Between the rear end of a motor's stator stack (the datum) and its circuit board, this piece insulates and shapes the coil ends and carries the board, 9.5 mm from the stack. The stack is 53 mm across with a 26 mm bore, six teeth 7 mm wide from 13.9 to 20.7 mm radius with 0.25 mm slot paper, and 3.7 mm notches behind them; three notches are free, and beside the other three stand housing bosses on a 49 mm circle, 5.4 mm across at the stack and widening by 2 degrees a side. Each tooth gets 80 turns of 0.53 mm wire built 5 mm high, ending on six 1 mm pins on a 47 mm circle midway between teeth, and a rubber seal presses on the board at one free notch; the winding may reach 130 °C in a housing 50.5 mm wide; 20,000 a year.

The wire must not touch iron or turn over a sharp edge, and the part sits in a hot winding. Glass-filled, flame-retardant polyamide does both jobs in one moulding.

A 1.6 mm end plate covers the stack. Over each tooth it is crowned with a 1.2 mm radius, more than twice the wire's thickness. Walls 1 mm thick hold the coils on both sides. The inner walls rise to 9.5 mm and carry the board, 2.9 mm clear of the coils.

Three pegs enter the free notches and set the part's angle. The plate's other three notches are 6 mm wide and open by 3 degrees, so the tapering bosses stay clear. Posts 4 mm high hold the terminal pins.

Two stakes pass through the board and are melted into heads. They stand behind only two of the pegs, so the board fits one way. A further post backs the board near the seal.

The part in CadQuery (millimetres):

```python
"""Rear insulator. The board stands on its inner walls, under two heat-staked heads."""

import math
import cadquery as cq

CAST_R = 1
TIE_PCD, TIE_COUNT, TIE_ANGLE = 49, 3, 60
STATOR_D = 53
TEETH = 6
STATOR_BORE = 26
TOOTH_W, TOOTH_FROM, TOOTH_TO = 7, 13.9, 20.7
SLOT_FLOOR, SLOT_MOUTH = 22.5, 2.2
NOTCH_W = 3.7
LINER_T, INSULATOR_DRAFT = 0.25, 0.5
END_PLATE_D, END_PLATE_BORE, END_PLATE_T, END_NOTCH_D = 49.6, 26.2, 1.6, 6  # its notches clock the housing by its bosses
END_NOTCH_DRAFT = 3  # the notches widen up the outer walls, as the cast bosses do
CROWN_R = 1.2  # the wire turns over this radius at the tooth's four corners
PEG_L, PEG_PLAY = 2.5, 0.05  # three pegs set an insulator on the stack, and stop up the notches that have no boss
WALL_T, WALL_CORNER_R, INNER_WALL_W, OUTER_WALL_W = 1, 0.3, 12.4, 15
WALL_ROOT_R = WALL_T / 2  # where walls and posts meet the end plate and the teeth
OUTER_WALL_H = 7
BOARD_STAND = 9.5
STAKE_R = 22.4
STAKE_POST_D = 2.8
STAKE_D = 1.5
STAKE_HEAD_D = 2.8
STAKE_HEAD_H = 0.6
TERMINAL_R = 23.5
TERMINAL_D = 1
POST_T, POST_W, POST_H, POST_FLOOR = 2.4, 3, 4, 1.2  # the terminal pins stand in these, behind each slot
BACKING_FROM, BACKING_TO, BACKING_W = 22.7, 24.5, 6  # the post under the board, where the lead's seal presses
BOARD_T = 1.6
COIL_FROM, COIL_TO, COIL_FLANK = TOOTH_FROM + LINER_T, TOOTH_TO - LINER_T, TOOTH_W / 2 + LINER_T


def tan(degrees):
    return math.tan(math.radians(degrees))


def level(z):
    return cq.Workplane("XY", origin=(0, 0, z))


def copies(places, solid):
    """The solid, repeated at each of the places."""
    return places.eachpoint(lambda place: solid.val().moved(place), True)


def cone(bottom_r, top_r, height):
    return cq.Workplane(obj=cq.Solid.makeCone(bottom_r, top_r, height))


def bar(start, end, width, z, height):
    """A rounded rectangle along +x, drawn up from z with draft."""
    outline = cq.Sketch().rect(end - start, width).vertices().fillet(WALL_CORNER_R)
    return (
        cq.Workplane("XY", origin=((start + end) / 2, 0, z))
        .placeSketch(outline)
        .extrude(height, taper=INSULATOR_DRAFT)
    )


def tie_places(z=0):
    return level(z).polarArray(TIE_PCD / 2, TIE_ANGLE, 360, TIE_COUNT)


def tooth_places():
    return level(0).polarArray(0, 0, 360, TEETH)


def cup_room(diameter, boss_d, height):
    """The end plate's outline: a disc, notched for the housing's bosses."""
    return (
        cq.Workplane("XY")
        .transformed(rotate=(0, 0, TIE_ANGLE))
        .circle(diameter / 2)
        .extrude(height)
        .cut(tie_places().circle(boss_d / 2).extrude(height))
        .edges("|Z")
        .fillet(2 * CAST_R)
    )


def coil_room(height):
    """The hexagonal ring that the coils fill, open toward the rotor between the teeth; it widens upward."""
    half = 180 / TEETH
    spread = height * tan(INSULATOR_DRAFT)
    ring = (
        level(height)
        .polygon(TEETH, 2 * (COIL_TO + spread), circumscribed=True)
        .extrude(-height, taper=INSULATOR_DRAFT)
    )
    slot_floors = (
        level(height)
        .transformed(rotate=(0, 0, half))
        .polygon(TEETH, 2 * (SLOT_FLOOR - LINER_T + spread), circumscribed=True)
        .extrude(-height, taper=INSULATOR_DRAFT)
    )
    core = (
        level(0)
        .polygon(TEETH, 2 * COIL_FROM, circumscribed=True)
        .extrude(height, taper=INSULATOR_DRAFT)
    )
    mouth_from, mouth_l = STATOR_BORE / 2 - 1, TOOTH_TO - STATOR_BORE / 2
    mouths = (
        level(height)
        .polarArray(mouth_from + mouth_l / 2, half, 360, TEETH)
        .rect(mouth_l + 2 * spread, SLOT_MOUTH + 2 * spread)
        .extrude(-height, taper=INSULATOR_DRAFT)
    )
    return ring.intersect(slot_floors).cut(core).union(mouths)


def at_tooth_end(edge):
    """Whether an edge is one where a tooth meets a wall, above the stack."""
    center = edge.Center()
    pitch = 2 * math.pi / TEETH
    angle = math.atan2(center.y, center.x)
    angle -= pitch * round(angle / pitch)
    radius = math.hypot(center.x, center.y)
    along, across = radius * math.cos(angle), radius * math.sin(angle)
    return (
        min(abs(along - COIL_FROM), abs(along - COIL_TO)) < 0.05
        and abs(across) < COIL_FLANK + 0.01
        and 0.01 < center.z < END_PLATE_T + 0.01
    )


def insulator(inner_wall_h, posts=()):
    """It lies on the stack at z = 0, over the ends of the slot liners: three pegs below, and above it the crowned teeth and the walls that hold the coils."""
    peg_w, top = NOTCH_W - 2 * PEG_PLAY, BOARD_STAND + 1
    plate = cup_room(END_PLATE_D, END_NOTCH_D, top).cut(level(0).circle(END_PLATE_BORE / 2).extrude(top))
    tooth = (  # crowned with the winding radius
        cq.Workplane("YZ", origin=(COIL_FROM - WALL_T / 2, 0, 0))
        .center(0, END_PLATE_T / 2)
        .rect(2 * COIL_FLANK, END_PLATE_T)
        .extrude(COIL_TO - COIL_FROM + WALL_T)
        .edges("|X and >Z")
        .fillet(CROWN_R)
    )
    peg = (
        cq.Workplane("XY", origin=(TIE_PCD / 2 + NOTCH_W / 2, 0, 0))
        .slot2D(NOTCH_W + peg_w, peg_w)
        .extrude(-PEG_L, taper=INSULATOR_DRAFT)
        .intersect(level(0).circle(STATOR_D / 2 - PEG_PLAY).extrude(-PEG_L, taper=INSULATOR_DRAFT))
    )

    body = level(0).circle(STATOR_D / 2).extrude(END_PLATE_T)
    for start, width, height in ((COIL_FROM - WALL_T, INNER_WALL_W, inner_wall_h), (COIL_TO, OUTER_WALL_W, OUTER_WALL_H)):
        body = body.union(copies(tooth_places(), bar(start, start + WALL_T, width, 0, height)))
    for post in posts:
        body = body.union(post)
    floor = body.faces("|Z").filter(lambda face: abs(face.Center().z - END_PLATE_T) < 0.01).val()
    body = body.newObject([edge for root in floor.innerWires() for edge in root.Edges()]).fillet(WALL_ROOT_R)
    body = body.intersect(plate)
    boss = cone(END_NOTCH_D / 2, END_NOTCH_D / 2 + OUTER_WALL_H * tan(END_NOTCH_DRAFT), OUTER_WALL_H)
    body = body.cut(copies(tie_places(END_PLATE_T), boss))  # room for the housing's bosses
    body = body.cut(coil_room(top))
    body = body.union(copies(tooth_places(), tooth))
    body = body.edges().filter(at_tooth_end).fillet(WALL_ROOT_R)  # each tooth runs into both its walls with a radius
    return body.union(copies(level(0).polarArray(0, 0, 360, TIE_COUNT), peg))


def stake_places(z):
    """Behind the two pegs that lie away from the lead, so that the board goes on one way only."""
    return level(z).polarArray(STAKE_R, 360 / TIE_COUNT, 360 / TIE_COUNT, 2)


def terminal_places(z):
    return level(z).polarArray(TERMINAL_R, 180 / TEETH, 360, TEETH)


def rear_insulator_body():
    """With the posts of the terminal pins and of the stakes, and one that backs the board where the lead's seal presses."""
    terminal_post = bar(-POST_T / 2, POST_T / 2, POST_W, 0, POST_H - END_PLATE_T)
    backing = bar(BACKING_FROM, BACKING_TO, BACKING_W, END_PLATE_T, BOARD_STAND - END_PLATE_T)
    stake_post = cone(STAKE_POST_D / 2 + BOARD_STAND * tan(INSULATOR_DRAFT), STAKE_POST_D / 2, BOARD_STAND - END_PLATE_T)
    posts = (
        copies(terminal_places(END_PLATE_T), terminal_post),
        backing,
        copies(stake_places(END_PLATE_T), stake_post),
    )
    holes = terminal_places(POST_FLOOR).circle(TERMINAL_D / 2).extrude(POST_H - POST_FLOOR)
    return insulator(BOARD_STAND, posts).cut(holes)


result = (
    rear_insulator_body()
    .union(stake_places(BOARD_STAND).circle(STAKE_D / 2).extrude(BOARD_T))
    .union(stake_places(BOARD_STAND + BOARD_T).circle(STAKE_HEAD_D / 2).extrude(STAKE_HEAD_H))
)
```
